Pressing a button with at most 30 N must free a syringe pump's pusher from its lead screw, and letting go must engage it again, so that the screw can drive it with 195 N. The stainless screw is 9.525 mm outside with 24 turns an inch, in a buttress thread 0.9 mm deep with a 5° thrust flank and a 45° ramp; measured from its axis, the pusher has a 16 mm cross bore that opens at its front face 37.5 mm away and ends at a shoulder 12 mm behind, and a spring of 12 mm outside, 18 mm free length and 1.65 N/mm stands on a seat 21.5 mm behind. A 7.92 mm guide rod, parallel to the screw, crosses the bore 28.5 mm in front; the parts run greased, and 1,000 a year are needed.

Button and nut are one piece here, so nothing between finger and thread can work loose. I turn it from phosphor bronze, which runs well on the stainless screw, to 15.96 mm for a sliding fit in the bore.

The thread is cut as a full circle and then opened with an 11 mm hole set 2 mm toward the button. About a third of the circle remains, behind the screw, where the spring presses it into mesh. The threads part after 1.1 mm.

The tail ends 10 mm behind the axis, so the shoulder stops it after 2 mm. In mesh the spring is 11.5 mm long and gives 6.5 × 1.65 = 10.7 N, rising to 14 N when pressed.

The guide rod passes through a slot of 8.6 × 10.6 mm. Its length allows the travel, and its sides keep the nut from turning. A screw that still pushes adds some 40 N of friction, which misses the 30 N limit, so the motor must first back off.

The part in CadQuery (millimetres):

```python
"""Half nut. Release button and half nut in one; the front rod passes through its slot and keeps it from turning."""

from math import radians, tan
import cadquery as cq

CASE_L = 226
ROD_X = 28.5
PLAY = 0.04
DRIVE_T = 28
DRIVE_Y = DRIVE_T - CASE_L / 2
SCREW_D, LEAD = 9.525, 25.4 / 24  # 3/8 inch, 24 turns an inch
THREAD_DEPTH, THREAD_ROOT, FLANK, LAND = 0.9, 0.45, 5, 0.05
STEEP = THREAD_ROOT / 2 + THREAD_DEPTH * tan(radians(FLANK))  # from the groove's middle to the crest on its steep side
RAMP = LEAD - LAND - STEEP  # and on the other
RAMP_DEPTH = (RAMP - STEEP) / (1 - tan(radians(FLANK)))
RIM_T = 1.1
SHOULDER_Y = DRIVE_Y + RIM_T
RUN_OUT = 2
PUSHER_Y = 31
SCREW_CLEAR = 11
BUTTON_D, BUTTON_X, BUTTON_R = 16, 47, 1.2
NUT_TAIL, RELEASE, SLOT_W = 10, 2, 8.6
NUT_MINOR, NUT_TURNS = 7.85, 9
NUT_MAJOR = NUT_MINOR + 2 * THREAD_DEPTH
NUT_MESH, NUT_PLAY = (SCREW_D - NUT_MINOR) / 2, 0.02  # depth of the mesh, and play at the steep flanks
NUT_PHASE = (SHOULDER_Y + RUN_OUT - 2 * STEEP + NUT_MESH * tan(radians(FLANK)) + NUT_PLAY - PUSHER_Y) % LEAD  # its groove lies on the screw's crest


def thread_groove(root_d, way):
    """One turn of the thread's groove; it opens outward from its root, or inward if the way is -1."""
    root, past, lean = root_d / 2, LAND / 2, tan(radians(FLANK))
    section = [(0, -THREAD_ROOT / 2), (THREAD_DEPTH + past, -STEEP - past * lean), (THREAD_DEPTH + past, RAMP + past), (THREAD_DEPTH - RAMP_DEPTH, RAMP - RAMP_DEPTH), (0, THREAD_ROOT / 2)]
    path = cq.Workplane(obj=cq.Wire.makeHelix(LEAD, LEAD, root))
    return (
        cq.Workplane("XZ")
        .polyline([(root + way * r, way * z) for r, z in section])
        .close()
        .sweep(path, isFrenet=True)
    )


nut = (
    cq.Workplane("YZ", origin=(-NUT_TAIL, 0, 0))
    .circle((BUTTON_D - PLAY) / 2)
    .extrude(NUT_TAIL + BUTTON_X)
    .faces(">X")
    .edges()
    .fillet(BUTTON_R)
)

groove = thread_groove(NUT_MAJOR, -1).rotate((0, 0, 0), (1, 0, 0), -90).val()
thread = cq.Workplane("XY").newObject(
    [groove.moved(cq.Location((0, NUT_PHASE + n * LEAD, 0))) for n in range(-NUT_TURNS, NUT_TURNS)]
)

openings = (
    cq.Workplane("XZ")
    .circle(NUT_MINOR / 2)
    .extrude(BUTTON_D, both=True)
    .pushPoints([(RELEASE, 0)])
    .circle(SCREW_CLEAR / 2)
    .extrude(BUTTON_D, both=True)
    .pushPoints([(ROD_X + RELEASE / 2, 0)])
    .slot2D(RELEASE + SLOT_W, SLOT_W)
    .extrude(BUTTON_D, both=True)
)

result = nut.cut(thread).cut(openings)
```
